Two of these go into each pump arm, so 40,000 a year. Each fills the 3 mm space between the arm's middle ply and an outer ply, close to the pivot. It also takes the thrust of a link.

From the pivot axis, with x along the arm:
- Rivets of 3.2 mm at (15.5, −1.5), (16, 6.5) and (8.5, 17.5).
- The link's heel, 2 mm thick, bears against a face at x = 3.5 between y = 14 and 17.5, with up to 810 N.
- Washers of 15.5 mm diameter and the links' hubs, which reach x = 8 at rest, turn round the pivot and must stay clear.
- With the pump off the engine, the arm rests on a housing wall at x = 10, below y = −19. This ply's share is about 230 N.
- The outer ply steps inward from x = 26.

The heel lifts off and lands again at up to 2,000 strokes a minute, in engine oil.

A heel that keeps landing on an edge calls for a hard surface. The ply is blanked from 3 mm 16MnCr5, the full width of its space, and case hardened. It stays flat, so piercing and blanking finish the shape.

A horn rises to y = 22.5 and gives the heel its face at x = 3.5. The rivet through the horn sits close behind that face and carries the thrust into the outer ply. It still leaves 8.5 − 3.5 − 1.65 = 3.35 mm of metal in front of the hole.

Round the pivot the edge stands back to x = 8.5, which clears the links' hubs by 0.5 mm at rest and the washers by 0.75 mm. A toe reaches down to y = −23.5 and meets the housing wall at x = 10.

The ply ends at x = 21, short of the outer ply's step. Corners are rounded by 1.5 mm or more for the die.

CAD program (FreeCAD, mm):

```python
"""Packing ply."""

import FreeCAD as App
import Part
from FreeCAD import Vector

CORE_T = 3
RIVET_HOLE = 3.3
HORN_RIVET = (8.5, 17.5)  # behind the links' heels
ROOT_RIVETS = [(15.5, -1.5), (16, 6.5), HORN_RIVET]
ROOT_Y = (-8.3, 11.3)
HUB_X, HEEL_X, HORN_Y, TOE_X, TOE_Y = 8.5, 3.5, 22.5, 10, -23.5  # the horn that drives the links, and the toe that stops on the body
HORN = [(15.5, ROOT_Y[1] + 0.5, 1.5), (13, HORN_Y, 4)]
ROOT = [*HORN, (HEEL_X, HORN_Y, 1.5), (HEEL_X, 10.5, 3), (HUB_X, 4.5, 6), (HUB_X, -12, 3), (TOE_X, -16, 3), (TOE_X, TOE_Y, 1.5),
        (14.5, TOE_Y, 1.5), (16.5, ROOT_Y[0], 3)]
PACKING = [*ROOT, *[(21, y, 1.5) for y in ROOT_Y]]


def plate(corners, thickness):
    """A plate from corners (x, y, radius)."""
    points = [Vector(x, y, 0) for x, y, _ in corners]
    outline = Part.makePolygon(points + points[:1])
    body = Part.Face(outline).extrude(Vector(0, 0, thickness))
    for x, y, radius in corners:
        middle = Vector(x, y, thickness / 2)
        edge = min(body.Edges, key=lambda e: e.CenterOfMass.distanceToPoint(middle))
        body = body.makeFillet(radius, [edge])
    return body


holes = [Part.makeCylinder(RIVET_HOLE / 2, CORE_T + 2, Vector(x, y, -1)) for x, y in ROOT_RIVETS]
result = plate(PACKING, CORE_T).cut(holes)
Part.show(result)
```
